- Hinge pin on which a drone's arm folds through 90 degrees by hand.
- Datum: outer face of the first bracket cheek. The cheeks fill 0 to 5 mm and 23 to 28 mm, each with a 5 mm reamed hole.
- Between them turn two plastic bushes of 5 mm bore, each 5 mm long, 17.8 mm over their flanges. This 0.2 mm of end play must survive tightening.
- Load: 452 N across the pin in flight, and for an instant about 2 kN when an arm is dropped onto its stop.
- Must come out again for repair.
- Rain, dust and wet grass.
- 2,000 a year.

Free-cutting brass turns well and does not rust, but it is too weak for the dropped arm, as the bending sum below shows. The shank is 4.96 mm, a sliding fit in the 5 mm holes. A 7 mm head, 1.2 mm thick, stops one end; an M3 thread in the other takes a screw and washer.

The shank is 28.2 mm long, 0.2 mm more than the bracket's width. The washer therefore seats on the pin and the screw cannot draw the cheeks onto the bushes. But nothing then keeps the pin from turning with its screw, and a plain round head gives no tool a hold. The head therefore has a screwdriver slot 1 mm wide and 0.6 mm deep, half its thickness, which holds the pin while the screw is tightened or undone.

The thread is 4.3 mm deep and its drilling 5.1 mm, so the full bore ends just inside the second cheek. Only the drill's point passes the shear plane, where about 15.6 mm² remains. A drop of 2 kN puts 1,000 / 15.6 = 64 MPa there, which brass bears. It does not bear the bending: from mid-cheek to mid-bush is 2.5 + 0.1 + 2.5 = 5.1 mm, and 1,000 x 5.1 / 12.0 mm³ = 425 MPa, where brass yields at about 310. A dropped arm can thus bend a brass pin so that it no longer comes out. The pin is therefore of 17-4PH stainless steel, condition H1150, which yields at 725 MPa, 1.7 times that stress, and stands up to rain and wet grass. The bar is bought in that condition, so the pin needs no heat treatment after turning. A 0.3 mm chamfer on the tip lets the pin enter the bushes without scraping them.

CAD program (build123d, mm):

```python
"""Pivot pin, of 17-4PH stainless steel, condition H1150: a dropped arm would bend brass."""

import math
from build123d import *

M3 = 3
M3_DRILL = 2.5
LEAD_IN = 0.3
CHEEK, CHEEK_GAP = 5, 18
BRACKET_W = CHEEK_GAP + 2 * CHEEK
PIVOT_D, PIVOT_PLAY = 5, 0.04
PIVOT_PROUD = 0.2  # the washer seats on the pin, so that its screw can't draw the cheeks in
PIVOT_L, PIVOT_HEAD_D, PIVOT_HEAD_H = BRACKET_W + PIVOT_PROUD, 7, 1.2
PIVOT_THREAD, PIVOT_DRILLED = 4.3, 5.1  # both end within the cheek, short of the shear plane
PIVOT_SLOT_W, PIVOT_SLOT_DEPTH = 1, 0.6  # across the head: a screwdriver holds the pin while its screw turns
FROM_BASE = (Align.CENTER, Align.CENTER, Align.MIN)
FROM_TOP = (Align.CENTER, Align.CENTER, Align.MAX)


def tapped_hole(d, drill, thread, drilled):
    """What a blind tapped hole takes away below z = 0: lead-in, thread, tapping drill and its point."""
    point = drill / 2 / math.tan(math.radians(59))
    with BuildPart() as hole:
        with BuildSketch(Plane.XZ):
            Polygon((0, 0), (0, -drilled - point), (drill / 2, -drilled), (drill / 2, -thread), (d / 2, -thread),
                    (d / 2, -0.1), (d / 2 + 0.1, 0), align=None)
        revolve(axis=Axis.Z)
    return hole.part


thread = tapped_hole(M3, M3_DRILL, PIVOT_THREAD, PIVOT_DRILLED)
with BuildPart() as pin:
    Cylinder((PIVOT_D - PIVOT_PLAY) / 2, PIVOT_L, align=FROM_BASE)
    Cylinder(PIVOT_HEAD_D / 2, PIVOT_HEAD_H, align=FROM_TOP)
    rims = pin.edges().filter_by(GeomType.CIRCLE).sort_by(Axis.Z)
    chamfer([rims[0], rims[-1]], LEAD_IN)
    with Locations((0, 0, -PIVOT_HEAD_H)):
        Box(2 * PIVOT_HEAD_D, PIVOT_SLOT_W, PIVOT_SLOT_DEPTH, align=FROM_BASE, mode=Mode.SUBTRACT)
    with Locations((0, 0, PIVOT_L)):
        add(thread, mode=Mode.SUBTRACT)

result = pin.part
```
